- An M10 bolt draws a track's front wheel forward to tension the track. This part is what the bolt's head pushes against.
- Datum: the bolt's axis, which runs fore and aft, and the front edge of the track beam.
- The beam's side plate is 6 thick. Its outer face lies 11 from the axis. Its front edge is 68 high, centred on the bolt.
- The bolt must turn freely. Its hexagon head (16 across flats) bears on the front; a lock nut of the same size bears on the back.
- Worst load: 3.2 kN rearward, when the machine reverses hard.
- On the side away from the beam, the machine's frame begins 21 from the axis.
- Mud and stones. 800 a year.

The bolt sits beside the beam's plate, so its 3.2 kN tries to bend the lug round the plate's edge. A flat plate across that edge is enough: the load presses it onto the beam, and the weld keeps it from tipping, with 3,200 × 11/6 = 5.9 kN, mostly along the 38 mm or so nearest the bolt.

It is laser-cut from 8 mm S235, 30 × 68. The height matches the beam's edge, so the whole edge supports it. The load spreads at about 45° from the bolt's 16 mm head, so at the beam's outer face only some 16 + 2 × 11 = 38 mm of the height bends. The stress there is 3,200 × 11/(38 × 8²/6) = 87 MPa, well below 235.

The hole is 11 mm, so the M10 bolt turns freely. It lies off-centre: 18 mm of plate on the beam's side covers the full 6 mm edge, and 12 mm on the other side supports the bolt's head and stays 9 mm clear of the frame. The corners are rounded to 3 mm.

The part in CadQuery (millimetres):

```python
"""Tension lug."""

import cadquery as cq

EDGE_R = 3  # on the corners of cut plates
CLEAR = {3: 3.4, 4: 4.5, 5: 5.5, 6: 6.6, 8: 9, 10: 11, 12: 13.5}
TENSION_LUG = (30, 68, 8)

result = (
    cq.Workplane("XY")
    .center(-3, 0)
    .rect(TENSION_LUG[0], TENSION_LUG[1])
    .extrude(TENSION_LUG[2])
    .edges("|Z")
    .fillet(EDGE_R)
    .cut(cq.Workplane("XY").circle(CLEAR[10] / 2).extrude(TENSION_LUG[2]))
)
```
